On the undriven side of a robot's shoulder joint, the upper arm turns in a thin ball bearing, 110 × 140 × 16 mm, held in the fork. This piece carries the bearing's inner ring on the arm. The arm has a recess 134 mm across and 8 deep, and its floor is z = 0. Eight M4 threads run through it into the arm on a 124 mm circle, round a 112 mm opening. The bearing must sit from z = 13 to 29 and be kept by a 1.5 mm snap ring. The joint's motor, 104 mm across its flange, has to pass through the middle for service, and afterwards a rubber disc holding the cables is squeezed in there. The bearing carries about 200 N of weight, and up to about 1 kN if the joint is built out of line. Splashes must not get through. 400 a year.

The motor and the bearing leave little between them: 104 mm inside and 110 outside. The bore is 105 mm, so the wall is 2.5 mm, and 1.5 mm under the snap ring's groove. At that thickness the piece is C45 steel, turned from hollow bar and nickel plated. The wall has no holes, since they would open the motor's room.

The flange fills the arm's recess, 134 mm across and 8 mm thick, and centres the journal there. Eight M4 screws hold it, with a sealing thread locker, since their threads open into the arm. From the flange to z = 13 the neck is 115 mm across. This step stops the bearing's inner ring 5 mm above the flange, which leaves 1 mm over the 4 mm screw heads. The step stands out 2.5 mm, because the ring's corner is rounded by 1 to 1.9 mm: on a step of 1.5 mm the ring might find no flat to stop on, and here it has at least 0.6 mm. The neck still passes the 7 mm screw heads by 1 mm.

The bearing seat is 110.02 mm, a light press in the inner ring. A groove 1 mm deep and 1.6 wide starts at z = 29 for the snap ring, and the end at z = 32.1 is chamfered to lead the bearing on.

The model, in FreeCAD:

```python
"""J2 journal. Here z = 0 is the arm's middle plane (the robot's y = 0), and the floor of the arm's recess lies at z = 43."""

import math
import FreeCAD as App
import Part
from FreeCAD import Vector

Z = Vector(0, 0, 1)


def polar(centre, r, angle):
    return centre[0] + r * math.cos(math.radians(angle)), centre[1] + r * math.sin(math.radians(angle))


CLEAR = {3: 3.4, 4: 4.5, 5: 5.5, 6: 6.6}
LEAD = 0.5  # lead-in chamfer


def spaced(count, start=0):
    return [start + 360 * k / count for k in range(count)]


def circle(pcd, angles, z=0):
    """The points of a bolt circle."""
    return [Vector(*polar((0, 0), pcd / 2, a), z) for a in angles]


def revolve_profile(profile):
    """Turns (radius, height) corners about z."""
    points = [Vector(r, 0, z) for r, z in profile]
    section = Part.Face(Part.makePolygon(points + points[:1]))
    return section.revolve(Vector(0, 0, 0), Z, 360)


def lathe(outside, inside):
    """The section of a turned piece: both lists run from the bottom up."""
    return [*outside, *inside[::-1]]


RING_THICK, RING_DEEP = 1.5, 1  # a snap ring, and its groove

# A hollow journal that is bolted to the inner link, and its thin ball bearing in the prong. Heights are measured outward from y = 0.
bore = 110
width = 16
flange_d = 134
floor = 43
thick = 8
screw = 4
pcd = 124
count = 8
hollow_d = 105  # the J2 motor comes out through this journal
start = floor + thick + screw + 1
end = start + width
TIGHT = 0.02  # in the inner ring (k5), which the snap ring keeps


def journal_profile():
    """Outside and inside, from the flange up. The neck stands 2.5 over the seat, to reach past the rounded corner of the inner ring."""
    r, flange, hollow, groove = (bore + TIGHT) / 2, flange_d / 2, hollow_d / 2, end + RING_THICK + 0.1
    root = bore / 2 - RING_DEEP
    outside = [
        (flange - LEAD, floor),
        (flange, floor + LEAD),
        (flange, floor + thick),
        (r + 2.5, floor + thick),
        (r + 2.5, start),
        (r, start),
        (r, end),
        (root, end),
        (root, groove),
        (r, groove),
        (r, groove + 1),
        (r - LEAD, groove + 1 + LEAD),
    ]
    inside = [
        (hollow + 1, floor),
        (hollow, floor + 1),
        (hollow, groove + LEAD),
        (hollow + 1, groove + 1 + LEAD),
    ]
    return outside, inside


def journal_holes():
    """Its screws; the wall is closed, and a worn bearing is drawn by a puller that grips between its balls."""
    points = circle(pcd, spaced(count, 180 / count), floor - 1)
    return [Part.makeCylinder(CLEAR[screw] / 2, thick + 2, p, Z) for p in points]


def make_journal():
    outside, inside = journal_profile()
    part = revolve_profile(lathe(outside, inside))
    return part.cut(journal_holes())


result = make_journal()
Part.show(result)
```
